At the tip of a drone's arm, two bolts squeeze a thin tube from side to side. Two metal sleeves inside the tube take that squeeze, and this part holds them in line while the bolts go in.

- Tube: eight-sided, 31 mm wide and 47 mm high inside, wall 1.5 mm, inner corners bevelled by about 8 mm.
- Bolts cross it on the axis, 6 and 29 mm in from the tube's end.
- Sleeves: 7 mm outside, 30.7 mm long.
- There is 1 mm between the tube's end and the bottom of the socket that it enters.
- Two M4 screw heads, 7 mm across, stand on the socket's bottom, 8.5 mm above and below the axis. They reach 3 mm into the tube.
- Three 3.5 mm motor leads pass 17.5 mm above the axis, and three the same distance below.
- Electronics begin 56 mm in from the end.
- No working load, but salt spray gets in. Yearly need: 160.

The part only has to locate, and must stay out of the bolts' way. Sintered PA12 suits it: the shape has sideways bores, salt doesn't harm it, and 160 a year wouldn't pay for a mould.

Two 2 mm cheeks lie along the tube's sides, 0.4 mm clear of them. Two 9.4 mm bosses join the cheeks across the tube, one on each bolt. Their bores are finished at 6.9 mm, for the 7 mm sleeves to press in and stay. Sintering strays by about 0.3 mm either way, far more than that 0.1 mm of grip, so the bores are drawn and sintered at 6.5 mm, then reamed to 6.9 mm.

The plug is 30.2 mm wide, 0.5 mm less than the sleeves are long. The bolts are meant to squeeze metal and not nylon, but a plug drawn 30.6 mm wide and sintered 0.3 mm over size would be 0.2 mm longer than the sleeves, and take the squeeze first. Drawn at 30.2 mm, it comes out at 30.5 mm at most, still 0.2 mm short of the sleeves. Both sleeves are pressed in from the same side, level with the cheek there: from opposite sides they would span 31.2 mm, and jam in the 31 mm tube. The plug's play would let it sag by 0.6 mm, so the arm lies on its side while the bolts go in from above. Top and bottom are open between the cheeks, which leaves the leads their way above and below the bosses. The screw heads clear the outer boss by 1.1 mm. A 0.7 mm lip on each cheek stops against the tube's end and sets the depth. A 1 mm lip would fill the gap to the socket's bottom with no play, and sintered 0.3 mm too thick it would hold the tube off and its bolt holes out of line. Drawn at 0.7 mm, the lip comes out at 1 mm at most, which the gap still takes.

CAD program (CadQuery, mm):

```python
"""Tube plug."""

import math
import cadquery as cq

HINGE_X = 348
TUBE_W = 34
TUBE_H = 50
TUBE_BEVEL = 9
TUBE_R = 4
TUBE_WALL = 1.5
COLLAR_X, COLLAR_L = 608, 8
TIP_X = 626
TIP_SOCKET = 16
TIP_SCREW_X = (COLLAR_X + COLLAR_L / 2, TIP_X + 9)
CRUSH_D = 7
CRUSH_L = TUBE_W - 2 * TUBE_WALL - 0.3
PLUG_WALL, PLUG_LIP, PLUG_BOSS = 2, 0.7, 9.4  # the plug's cheeks, lip and bosses
END_GAP = 1  # from the tube's end to the socket's bottom; a lip sintered 0.3 too thick still fits in it
SLEEVE_WEB = 4
SIDES = (-1, 1)


def octagon_points(grow):
    w, h, c = TUBE_W / 2 + grow, TUBE_H / 2 + grow, TUBE_BEVEL + grow * (2 - math.sqrt(2))
    return [(w, h - c), (w - c, h), (c - w, h), (-w, h - c), (-w, c - h), (c - w, -h), (w - c, -h), (w, c - h)]


def octagon(grow):
    """The arm's section, grown all round."""
    points = octagon_points(grow)
    return cq.Sketch().polygon(points + points[:1]).vertices().fillet(TUBE_R + grow).reset()


ARM_X = HINGE_X + SLEEVE_WEB
ARM_L = TIP_X + TIP_SOCKET - END_GAP - ARM_X


def make_tube_plug():
    """Holds both sleeves (crush tubes) in line with their bolts.

    x runs outward along the arm from the drone's middle: the tube's end is at x = 641, and its axis at y = z = 0.
    """
    end, half = ARM_X + ARM_L, CRUSH_L / 2 - 0.25  # sintered 0.3 too wide, the plug is still shorter than the sleeves
    section = octagon(half - TUBE_W / 2).rect(2 * (half - PLUG_WALL), TUBE_H, mode="s")
    cheeks = (
        cq.Workplane("YZ", origin=(end, 0, 0))
        .placeSketch(section)
        .extrude(TIP_SCREW_X[0] - PLUG_BOSS / 2 - 1 - end)
    )
    lips = (
        cq.Workplane("YZ", origin=(end, 0, 0))
        .pushPoints([(s * (TUBE_W / 2 + half - PLUG_WALL) / 2, 0) for s in SIDES])
        .rect(TUBE_W / 2 - half + PLUG_WALL, TUBE_H / 2)
        .extrude(PLUG_LIP)
    )
    screws = cq.Workplane("XZ").pushPoints([(x, 0) for x in TIP_SCREW_X])
    bosses = screws.circle(PLUG_BOSS / 2).extrude(half, both=True)
    # as sintered; reamed to 6.9 for the press fit
    bores = screws.circle(CRUSH_D / 2 - 0.25).extrude(TUBE_W / 2, both=True)
    return cheeks.union(lips).union(bosses).cut(bores)


result = make_tube_plug()
```
